- A small see-through fin on the left shoulder of an indoor drone. With others it shows the crew which way the craft points, so it should be visible from behind as well as from the side.
- 100 a year of this hand.
- Datum: centre of its seat, z along the seat's axis, y rearward, x outward.
- The seat is a round recess 13.8 mm across, with a low rim at the rear and none at the front. Through its 2.5 mm floor goes a slot, 4.4 mm across the craft and 6.4 mm along it.
- The fin should lean outward by 30 to 50° from the seat's axis and sweep rearward.
- Nothing may stick out below the seat's floor.
- Load: handling only.

The blade must lean, while its foot stays flat in a round recess. That rules out a plain piece cut from clear sheet. Printing in clear resin gives foot, blade and peg as one piece, built peg down.

The blade leans outward by 40°, the middle of the range, and is 2.4 mm thick. It is 12.5 mm long at its root, which overhangs the foot a little at the front, where the recess has no rim. From there it sweeps back to a narrow tip 14 mm up its span.

A blade that ran straight fore and aft couldn't be seen properly from behind. The lean would turn its face upward, not to the rear, and from there only its edge would show, a clear strip 2.4 mm wide. So the blade is turned 20° about the seat's axis, front edge outward, while foot and peg stay in line with the seat. From behind, the root shows 12.5 x sin 20° = 4.3 mm of its face beside the edge. The turn brings the swept tip nearly 5 mm inward, but the blade's lean from the seat's axis stays at 40°.

The foot is 13 mm across, which leaves 0.4 mm all round in the recess, and rises as a low cone to 2.6 mm where it meets the blade.

The peg measures 4 x 6 mm, with 0.2 mm a side in the slot. Being oblong, it goes in only two ways round, and the rear rim stops the wrong one, so the sweep always points rearward. It is 2.2 mm long and ends inside the 2.5 mm floor. A 0.3 mm chamfer leads it in, and glue holds it.

The part in CadQuery (millimetres):

```python
"""Left pod fin. Clear fin on a round foot, which stands on z = 0."""

import math
import cadquery as cq

POD_FIN_FOOT_D = 13
POD_FIN_PEG = 4
POD_FIN_CANT, POD_FIN_T = 40, 2.4
POD_FIN_TURN = 20  # about the seat's axis, front edge outward, to show the face from behind
POD_FIN_OUTLINE = [(-7, 0), (5.5, 0), (13.5, 12.5), (12, 14)]  # y, span


def turned(points):
    """A body of revolution about z from (radius, z) corners."""
    return cq.Workplane("XZ").polyline(points).close().revolve(360, (0, 0, 0), (0, 1, 0))


canted = cq.Plane(
    origin=(-3, 0, 0.4),
    xDir=(0, 1, 0),
    normal=(math.cos(math.radians(POD_FIN_CANT)), 0, -math.sin(math.radians(POD_FIN_CANT))),
)
below = cq.Workplane("XY", origin=(0, 0, 0.2)).rect(60, 60).extrude(-10)
blade = (
    cq.Workplane(canted)
    .polyline(POD_FIN_OUTLINE)
    .close()
    .extrude(POD_FIN_T / 2, both=True)
    .rotate((0, 0, 0), (0, 0, 1), POD_FIN_TURN)
    .cut(below)
)
foot = turned([(0, 0), (POD_FIN_FOOT_D / 2, 0), (POD_FIN_FOOT_D / 2, 1), (POD_FIN_FOOT_D / 2 - 1.5, 2.2), (0, 2.6)])
peg = (
    cq.Workplane("XY")
    .rect(POD_FIN_PEG, 1.5 * POD_FIN_PEG)
    .extrude(-2.2)
    .faces("<Z")
    .edges()
    .chamfer(0.3)
)

result = blade.union(foot).union(peg)
```
